This block carries the moving poppet of a gas control valve and seals it to a steel base. Datum: the base's deck, z = 0, on the poppet's axis.

- Base: M3 threads at x ±10, y ±11; gas cavity 16 mm across.
- Metal C-ring, 21.4 mm outside, crushed to 1.0 mm high against the deck. It needs 0.1 mm of play all round and must trap no gas; helium must reach the ring from outside.
- Two welded diaphragms, 17.9 mm across and 0.12 thick, lie against faces at z = 1.6 (from below) and z = 8.4 (from above). They flex freely inside 16 mm. Each has a 0.4 mm weld ring on its outer side.
- The space between them must breathe to air.
- A bridge stands on top at z = 9, on M2.5 screws at x ±10.5, y ±3.5, reaching 4 mm in.

Room: 27 mm in x, 28 in y. Gas: CHF3, up to 4 bar absolute, no threads or rubber in it. 4,000 a year.

The underside is wetted and the diaphragms are welded in, so the body is 316L, milled from bar with the sealing face first. It is electropolished before welding, and lapped together with the poppet afterwards.

The block is 26 x 27.2 x 9 mm with 2 mm corners. A 16 mm bore runs through it. Recesses of 18 mm, 1.6 deep below and 0.6 deep above, form the ledges for the foils. The 21.6 x 1.0 mm gland opens straight into the lower recess, so no gas is trapped behind the ring, and 2.2 mm of wall remains at the sides. A slot 2 mm wide and 0.4 deep crosses the underside to bring helium to the ring.

One 1.5 mm hole, drilled from an end at mid-height, vents the room between the foils. The M2.5 threads are 4.8 mm deep; their core holes partly overlie the gland and stop about 1.3 mm above it. Four 3.4 mm holes pass the M3 bolts.

The model, in FreeCAD:

```python
"""Valve body."""

from math import radians, tan

import FreeCAD as App
import Part
from FreeCAD import Vector

UP = Vector(0, 0, 1)
DOWN = Vector(0, 0, -1)
PITCH = {2: 0.4, 2.5: 0.45, 3: 0.5, 4: 0.25, 10: 0.75, 12: 1}  # fine from M4 up
CLEAR = {2: 2.2, 2.5: 2.7, 3: 3.4, 4: 4.5}
POINT = 140
RUN_OUT = 1.5
CAVITY_D = 16
RING_H = 1
RING_PLAY = 0.2
VALVE_RING_D = 21.4
TEST_W, TEST_H = 2, 0.4  # slot that leads helium to the C-ring
BLOCK_R = 2
VALVE_GLAND_D = VALVE_RING_D + RING_PLAY
BODY_W, BODY_L, BODY_H, BODY_BOLTS, BODY_THREAD, VENT_D = 26, 27.2, 9, (20, 22), 4.8, 1.5
RECESS_D = 18
RECESS_H = 0.6
BRIDGE_BOLTS = (21, 7)
NECK_Z = RING_H + RECESS_H


def corners(size, z=0):
    """The four places of a bolt pattern, going round."""
    return [Vector(i * size[0] / 2, j * size[1] / 2, z) for i, j in ((1, 1), (-1, 1), (-1, -1), (1, -1))]


def blind_hole(d, depth, place):
    """A drilled hole with its point, downward from the given place."""
    drill = Part.makeCylinder(d / 2, depth, place, DOWN)
    point = Part.makeCone(d / 2, 0, d / 2 / tan(radians(POINT / 2)), place + DOWN * depth, DOWN)
    return drill.fuse(point)


def tapped_hole(d, depth, place):
    thread = Part.makeCylinder(d / 2, depth, place, DOWN)
    return thread.fuse(blind_hole(d - PITCH[d], depth + RUN_OUT, place))


body = Part.makeBox(BODY_W, BODY_L, BODY_H, Vector(-BODY_W / 2, -BODY_L / 2, 0))
upright = [e for e in body.Edges if e.BoundBox.ZLength > BODY_H / 2]
body = body.makeFillet(BLOCK_R, upright)

body = body.cut(Part.makeCylinder(CAVITY_D / 2, BODY_H + 2, Vector(0, 0, -1)))
body = body.cut(Part.makeCylinder(VALVE_GLAND_D / 2, RING_H, Vector(0, 0, 0), UP))
body = body.cut(Part.makeCylinder(RECESS_D / 2, NECK_Z, Vector(0, 0, 0), UP))
body = body.cut(Part.makeBox(BODY_W, TEST_W, TEST_H, Vector(-BODY_W / 2, -TEST_W / 2, 0)))
for place in corners(BODY_BOLTS, -1):
    body = body.cut(Part.makeCylinder(CLEAR[3] / 2, BODY_H + 2, place))

body = body.cut(Part.makeCylinder(RECESS_D / 2, RECESS_H, Vector(0, 0, BODY_H), DOWN))
for place in corners(BRIDGE_BOLTS, BODY_H):
    body = body.cut(tapped_hole(2.5, BODY_THREAD, place))

# vents the room between the diaphragms
body = body.cut(Part.makeCylinder(VENT_D / 2, BODY_L / 2, Vector(0, 0, BODY_H / 2), Vector(0, -1, 0)))

result = body.removeSplitter()
Part.show(result)
```
